Design a washing drone's belly, 4,000 a year. It keeps spray off the electronics, admits cooling air in front and carries the camera nose.

Datum: centre of the arms' plane, y aft, z up. The top cover meets it at z 0, lapping outside, on corners (±66, −131), (±121, −76), (±121, 76), (±68, 129), (±56, 118). Four arms leave at 45 degrees in that plane, in 42 mm seals. A frame plate's underside lies at z −23. Six M4 pillars hang from it to z −53, at x ±42, y −92, −15 and 91; the rear four also carry 5.5 kg. Leg feet lean out 18 degrees and reach the plate within x ±76 to ±114, y ±25 to ±75. Cables enter at x ±92.

Down the front wall from the seam: nose screws x ±54, 6 mm; grille's M3 screw x 0, 28; its pegs x ±45, 27.

This is a deep tray with many openings, so I mould it in PC-ABS with 2 mm walls. It opens at the seam, and 7 degrees of draft lets it draw; one slide forms the openings in the front wall. A lip 2 mm high stands inside the cover's rim, so water has to climb to get in.

The floor lies at z −49 between two keels at −55. Under each pillar a dimple drops to keel depth, so the pillar stands on a 2 mm floor. Plastic would creep under the screws' preload, so each dimple has a 6.45 mm hole for a pressed-in 6.5 mm metal sleeve.

Walled wells rise to the frame plate round the leg feet and keep the inside closed. The plate's corner is cut off along x + y = 186, so I cut the well's along 185, and the plate laps over it by 0.7 mm; along 186.5, a slit of 0.35 mm would stay open over some 7 mm. The well's outer side has 5 degrees of draft, which leaves the leaning foot 0.6 mm at the lower edge. With 1 degree, as on the other sides, it would pass with only 0.1 mm, less than a moulding's tolerance. Air enters by two windows of 34 x 12 mm. A 1.6 mm baffle behind them is there to stop splashes, and six 3 mm drains let water out. The baffle is 86 mm long with its top at z −24, 1 mm under the frame plate, so it covers both windows. At 78 mm long with its top at −26, it would end 2 mm short of their outer edges and 1.7 mm below their tops, and a fifth of their area would lie open to straight spray. It stands at y −107 to stay clear of the dimples. The hole for the grille's press nut is drilled afterwards.

The part in FreeCAD (millimetres):

```python
"""Lower shell."""

import math
import FreeCAD as App
import Part
from FreeCAD import Vector

STEM_D = 38
SHELL_X, SHELL_NOSE, SHELL_CORNER, SHELL_WALL, BELLY = 121, -131, 197, 2, -49
COVER_DRAFT, BELLY_DRAFT = 3, 7
SEAM_LIP = 2  # the cover laps over the lower shell and sheds spray
KEEL_Z = -55
KEEL = [(67, KEEL_Z, 4), (135, -19)]
ARCH_X, CHIN_Z, CHEEK_LEAN, RECESS_LEAN = 53, -14, 15, 21  # below CHIN_Z the front falls back, and further between the two cheeks
NOSE_SCREWS = [(-54, -6), (54, -6)]
PAD_HALF = 50.5
PAD_LOW = -41
GRILLE_SCREW, GRILLE_PEGS = (0, -28), [(-45, -27), (45, -27)]  # x, and height along the front wall
BAFFLE_Y, BELLY_DRAINS = -107, [(x, y) for x in (-67, 67) for y in (-108, 108)] + [(0, -111), (0, 105)]
PLATE_T = 2
CLAMP_H = 21
PILLARS = [(x, y) for y in (-92, -15, 91) for x in (-42, 42)]  # the rear four also carry the load below
DIMPLE_D = 16  # each pillar stands in a dimple as deep as the keels
LIMITER_D = 6.5
LIMITER_FIT = 0.05
INLET_X = 92


def plane(origin, x_dir, z_dir):
    """A placement whose local XY plane has the given x direction and normal."""
    return App.Placement(origin, App.Rotation(x_dir, z_dir.cross(x_dir), z_dir, "ZXY"))


def lifted(on, z):
    return on * App.Placement(Vector(0, 0, z), App.Rotation())


def normal(on):
    return on.Rotation.multVec(Vector(0, 0, 1))


XY = App.Placement()
ALONG_X = plane(Vector(0, 0, 0), Vector(0, 1, 0), Vector(1, 0, 0))


def sin(a):
    return math.sin(math.radians(a))


def cos(a):
    return math.cos(math.radians(a))


def tan(a):
    return math.tan(math.radians(a))


UNDER = -CLAMP_H - PLATE_T


def outline(corners, inset=0.0):
    """A wire round anticlockwise corners (x, y, radius), moved inward by inset."""
    spots, arcs = [Vector(c[0], c[1], 0) for c in corners], []
    for k, corner in enumerate(corners):
        a = (spots[k] - spots[k - 1]).normalize()
        b = (spots[(k + 1) % len(spots)] - spots[k]).normalize()
        turn = math.atan2(a.cross(b).z, a.dot(b))
        inward = Vector(-a.y - b.y, a.x + b.x, 0).normalize()
        tip = spots[k] + inward * (inset / math.cos(turn / 2))
        if len(corner) < 3 or not corner[2]:
            arcs.append([tip])
            continue
        hand = math.copysign(1, turn)
        r = max(corner[2] - hand * inset, 0.2)
        reach = r * abs(math.tan(turn / 2))
        arcs.append([tip - a * reach, tip + inward * (hand * r * (1 / math.cos(turn / 2) - 1)), tip + b * reach])
    edges = []
    for before, arc in zip(arcs[-1:] + arcs, arcs):
        if (arc[0] - before[-1]).Length > 1e-6:
            edges.append(Part.LineSegment(before[-1], arc[0]).toShape())
        if len(arc) == 3:
            edges.append(Part.Arc(*arc).toShape())
    return Part.Wire(edges)


def oblong(x0, x1, y0, y1, r=0):
    return [(x0, y0, r), (x1, y0, r), (x1, y1, r), (x0, y1, r)]


def mirrored(half):
    """Corners of the +x half, going up, and their mirror image."""
    return half + [(-c[0], *c[1:]) for c in reversed(half)]


def slab(corners, z0, z1, draft=0.0, inset=0.0, on=XY):
    """A prism from z0 to z1 that narrows by draft away from z0."""
    wires = [outline(corners, inset + abs(z - z0) * tan(draft)).transformed(lifted(on, z).toMatrix()) for z in sorted((z0, z1))]
    return Part.makeLoft(wires, True, True)


def peg(d, z0, z1, at=(0, 0), draft=0.0, on=XY):
    """A round boss or core pin, d across at z0, that narrows by draft toward z1."""
    base = on.multVec(Vector(at[0], at[1], z0))
    way = normal(on) * math.copysign(1, z1 - z0)
    h = abs(z1 - z0)
    if draft:
        return Part.makeCone(d / 2, d / 2 - h * tan(draft), h, base, way)
    return Part.makeCylinder(d / 2, h, base, way)


def turned(profile):
    """A solid of revolution from anticlockwise corners (radius, height, corner radius)."""
    face = Part.Face(outline(profile).transformed(END_VIEW.toMatrix()))
    return face.revolve(Vector(0, 0, 0), Vector(0, 0, 1), 360)


def crowned(block, radius, on=XY):
    """Rounds the edges of a block's uppermost face."""
    up = normal(on)
    top = max(block.Faces, key=lambda face: face.CenterOfMass.dot(up))
    return block.makeFillet(radius, top.Edges)


def space_above(floor):
    return Part.makeBox(600, 600, 300, Vector(-300, -300, 0)).transformed(floor.toMatrix())


def coved(block, radius, floor):
    """Stands a rib or wall on the plane floor, and rounds its root; the patch under it sinks into the floor."""
    body = block.common(space_above(floor)).Solids[0]
    up = normal(floor)
    sole = min(body.Faces, key=lambda face: face.CenterOfMass.dot(up))
    box, margin = sole.transformed(floor.inverse().toMatrix()).BoundBox, 1.8 * radius
    patch = Part.makeBox(box.XLength + 2 * margin, box.YLength + 2 * margin, 0.5, Vector(box.XMin - margin, box.YMin - margin, -0.5))
    body = body.fuse(patch.transformed(floor.toMatrix())).Solids[0]
    root = [edge for face in body.Faces for wire in face.Wires if not wire.isSame(face.OuterWire) for edge in wire.Edges]
    return body.makeFillet(radius, root)


def corner_round(a, b, radius, start, end):
    """Fills the inside corner between two flat faces, from start to end along the line in which their planes meet."""
    na, nb = normal(a), normal(b)
    reach, lean = 1.5 * radius, 90 - math.degrees(na.getAngle(nb))
    along = nb.cross(na).normalize()
    origin = (nb.cross(along) * na.dot(a.Base) + along.cross(na) * nb.dot(b.Base)) * (1 / na.dot(nb.cross(along)))
    section = plane(origin, na.cross(along), along)
    return slab([(-0.4, -0.4), (reach, 0), (0, 0, radius), (-reach * tan(lean), reach)], start, end, on=section)


def shell_plan(nose):
    return mirrored([(SHELL_CORNER + nose, nose, 12), (SHELL_X, SHELL_X - SHELL_CORNER, 16), (SHELL_X, SHELL_CORNER - SHELL_X, 16), (68, SHELL_CORNER - 68, 10), (56, 118, 8)])


SHELL_PLAN = shell_plan(SHELL_NOSE)
END_VIEW = plane(Vector(0, 0, 0), Vector(1, 0, 0), Vector(0, -1, 0))
NOSE = plane(Vector(0, SHELL_NOSE, 0), Vector(1, 0, 0), Vector(0, -cos(BELLY_DRAFT), -sin(BELLY_DRAFT)))


def well_plan(out):
    """A leg well, with its outer side moved out; the frame plate laps over its cut corner."""
    return [(75, 44, 4), (97, 23, 4), (114.5 + out, 23, 3), (114.5 + out, 70.5 - out, 3), (108, 77, 3), (97, 77, 4), (75, 56, 4)]


def quartered(shape):
    half = [shape, shape.mirror(Vector(0, 0, 0), Vector(0, 1, 0))]
    return half + [s.mirror(Vector(0, 0, 0), Vector(1, 0, 0)) for s in half]


def chin_face(lean):
    return plane(Vector(0, SHELL_NOSE - CHIN_Z * tan(BELLY_DRAFT), CHIN_Z), Vector(1, 0, 0), Vector(0, -cos(lean), -sin(lean)))


def hull_loft(inset, fall, levels):
    """The drafted shell plan, whose nose falls back below CHIN_Z."""
    wires = []
    for z in levels:
        wire = outline(shell_plan(SHELL_NOSE + fall * max(CHIN_Z - z, 0)), inset - z * tan(BELLY_DRAFT))
        wires.append(wire.transformed(lifted(XY, z).toMatrix()))
    return Part.makeLoft(wires, True, True)


def faces_down(face):
    u0, u1, v0, v1 = face.ParameterRange
    return face.CenterOfMass.z < -1 and abs(face.normalAt((u0 + u1) / 2, (v0 + v1) / 2).z) > 0.7


def belly_form(inset):
    """Two keels end in the pointed cheeks; between these the front is recessed, and a pad in the recess carries the grille."""
    keel = slab(mirrored([(ARCH_X, BELLY, 8), *KEEL, (135, 20)]), -150, 150, inset=inset, on=END_VIEW)
    fall = tan(CHEEK_LEAN) - tan(BELLY_DRAFT)
    front = Part.makeBox(300, 100, 100, Vector(-150, -200, -80))  # ends on the flat slanting sides, behind the nose corners
    hull = hull_loft(inset, 0, (KEEL_Z - 1, 0)).cut(front)
    hull = hull.fuse(hull_loft(inset, fall, (KEEL_Z - 1, CHIN_Z, 0)).common(front)).removeSplitter()
    form = hull.common(keel).removeSplitter().Solids[0]
    floor = [edge for face in form.Faces if faces_down(face) for edge in face.Edges]
    form = form.makeFillet(3.2 - inset, [edge for edge in floor if sum(edge.isSame(other) for other in floor) == 1])
    recess = slab(oblong(-ARCH_X, ARCH_X, -60, -3), -inset, 6, -62, -inset * tan(14), on=chin_face(RECESS_LEAN))
    pad = slab(mirrored([(PAD_HALF - 0.6, PAD_LOW, 3.4), (PAD_HALF + 0.2, CHIN_Z + 6, 3.4)]), -12, -inset * cos(BELLY_DRAFT), inset=inset, on=NOSE)
    if inset:
        pad = crowned(pad, inset / 2, NOSE)
    return form.cut(recess).fuse(pad).removeSplitter()


def stem_ports():
    return [peg(STEM_D + 4, 128, 145, on=App.Placement(Vector(0, 0, 0), App.Rotation(Vector(0, 0, 1), 45 + 90 * k)) * ALONG_X) for k in range(4)]


WIRE_WINDOW = mirrored([(8, -18, 2), (8, -9, 2), (48.5, -9, 2), (48.5, -2.5, 2)])  # behind the nose housing


def nose_openings(z0=-4, z1=2):
    """Air windows, wire window, and holes for screws and pegs in the front wall, drawn straight ahead."""
    def facing(x, y):
        return plane(NOSE.multVec(Vector(x, y, 0)), Vector(1, 0, 0), Vector(0, -1, 0))
    return [*[slab(oblong(-17, 17, -6, 6, 2), z0, z1, -1, on=facing(x, -30.5)) for x in (-24, 24)], slab(WIRE_WINDOW, z0 - 2, z1, -1, on=facing(0, 0)),
            *[peg(3.4, z0, z1, on=facing(*at)) for at in NOSE_SCREWS + GRILLE_PEGS]]


def belly_openings(z0=KEEL_Z - 1):
    """Leg wells, cable ways, seats of the sleeves under the pillars, and drains."""
    # 1 degree of draft, and 5 on the outer side, where the leaning foot passes
    wires = [outline(well_plan((UNDER - z) * (tan(5) - tan(1))), (z - UNDER) * tan(1)).transformed(lifted(XY, z).toMatrix()) for z in (z0, UNDER)]
    well = Part.makeLoft(wires, True, True)
    return [*quartered(well), *[slab(oblong(x - 11, x + 11, -half, half, 7), -33, z0, -4) for x, half in ((INLET_X, 14), (-INLET_X, 8))],
            *[peg(LIMITER_D - LIMITER_FIT, KEEL_Z + SHELL_WALL, z0, at) for at in PILLARS], *[peg(3, (KEEL_Z + 2 if x else BELLY) + SHELL_WALL, z0, (x, y), -4) for x, y in BELLY_DRAINS]]


def dimples(inset):
    r, depth = DIMPLE_D / 2 - inset * tan(30), BELLY - KEEL_Z
    root = r + depth * tan(30)
    dimple = turned([(0, 0), (r, 0, 3 - inset), (root, depth + 0.02, 1.2 + inset), (root + 2.2, depth + 0.1), (0, depth + 0.5)])
    return [dimple.translated(Vector(x, y, KEEL_Z + inset)) for x, y in PILLARS]


def belly_moulding():
    wall = [(72.5, 43, 5), (96, 20.5, 5), (128, 20.5, 3), (128, 79.5, 3), (96, 79.5, 5), (72.5, 57, 5)]
    (x0, z0, _), (x1, z1) = KEEL
    slope = lifted(plane(Vector(x0, 0, z0), Vector(x1 - x0, 0, z1 - z0), Vector(z0 - z1, 0, x1 - x0)), SHELL_WALL)
    floor, cove = lifted(XY, BELLY + SHELL_WALL), SHELL_WALL / 2
    flank = plane(Vector(SHELL_X - SHELL_WALL, 0, 0), Vector(0, 1, 0), Vector(-cos(BELLY_DRAFT), 0, sin(BELLY_DRAFT)))
    recess = chin_face(RECESS_LEAN)
    recess_inside = plane(lifted(recess, -SHELL_WALL).Base, Vector(1, 0, 0), -normal(recess))
    under_pad = plane(NOSE.multVec(Vector(0, PAD_LOW, 0)), Vector(1, 0, 0), NOSE.Rotation.multVec(Vector(0, -1, 0)))
    under = lifted(XY, UNDER)
    well = coved(slab(wall, 0, KEEL_Z, -1, -UNDER * tan(1)), cove, slope).cut(space_above(under))
    middle = belly_form(1)
    wells = [w.common(middle) for w in quartered(well)]

    p = belly_form(0).multiFuse(dimples(0)).removeSplitter()
    p = p.cut([belly_form(SHELL_WALL), *dimples(SHELL_WALL)]).removeSplitter()
    p = p.multiFuse(wells + quartered(corner_round(under, flank, cove, 21, 69))).removeSplitter()
    p = p.multiFuse([corner_round(floor, recess_inside, cove, 2 - ARCH_X, ARCH_X - 2), corner_round(under_pad, recess, cove, 4 - PAD_HALF, PAD_HALF - 4)]).removeSplitter()
    baffle = coved(slab(oblong(-43, 43, BAFFLE_Y - 0.8, BAFFLE_Y + 0.8, 0.7), BELLY + 1, -24, 0.6), cove, floor)  # against splashes through the air windows
    p = p.fuse(baffle).removeSplitter()
    lip = slab(SHELL_PLAN, 0, SEAM_LIP, COVER_DRAFT, SHELL_WALL / 2 + 0.1).cut(slab(SHELL_PLAN, 0, SEAM_LIP, -1, SHELL_WALL))
    p = p.fuse(lip).removeSplitter()
    return p.cut(belly_openings() + nose_openings() + stem_ports()).removeSplitter()


moulding = belly_moulding()
result = moulding.cut(peg(4.2, 1, -SHELL_WALL - 1, GRILLE_SCREW, on=NOSE))  # for a press nut
Part.show(result)
```
